A rubber track is tightened by turning its idler's eccentric axle with a spanner. This part must then lock the axle at any setting.

- Datum: the axis on which the axle turns, where it leaves a flat frame plate.
- The axle ends in an 8 mm square, its corners rounded off at 10 mm diameter, that stands 12 mm out of the plate. The spanner needs at least 6 mm of it.
- The axle swings 60° either way from its middle position.
- The plate has two M4 threads, 22 mm from the axis, 15° above and below the forward line.
- Track pull tries to turn the axle with up to 6 N m.
- Free room: 40 mm radius round the axis.
- Wet and muddy, adjusted a few times a season.
- Yearly need: 4,000.

A flat plate on the square, clamped by the two M4 screws through a curved slot, locks at any angle without steps.

The slot lies on the 22 mm radius. It must run past both screws through the whole swing, so it covers 60 + 15 = 75° each way. There the 6 N m become 6 / 0.022 = 270 N, which two clamped screws hold by friction. The slot is 5 mm wide, and the metal round it reaches to 30 mm radius, inside the room allowed.

The square hole is 8.15 mm with 0.8 mm corners, so the lever pushes on by hand with little play. At 5 mm thick it leaves 7 mm of the square for the spanner.

S355 keeps the edges of the square from being crushed. The shape is all in one plane, so it is laser cut, tumbled and zinc plated.

CAD program (build123d, mm):

```python
"""Tension lever."""

from build123d import *

AXLE_SQUARE = 8
LEVER_T, LEVER_HUB, LEVER_SLOT_R, LEVER_RIM, LEVER_SWING, LEVER_SCREW_ANGLE = 5, 22, 22, 8, 60, 15  # 60 degrees each way move the idler 1.7

# It sits on the axle's square, and two screws through its slot clamp it to the outer plate
sweep = LEVER_SWING + LEVER_SCREW_ANGLE
with BuildPart() as lever:
    with BuildSketch():
        with BuildLine():
            arc = CenterArc((0, 0), LEVER_SLOT_R, -sweep, 2 * sweep)
            Polyline(arc @ 1, (0, 0), arc @ 0)
        make_face()
        offset(amount=LEVER_RIM)
        Circle(LEVER_HUB / 2)
        SlotArc(arc, LEVER_T, mode=Mode.SUBTRACT)
        RectangleRounded(AXLE_SQUARE + 0.15, AXLE_SQUARE + 0.15, 0.8, mode=Mode.SUBTRACT)
    extrude(amount=LEVER_T)

result = lever.part
```
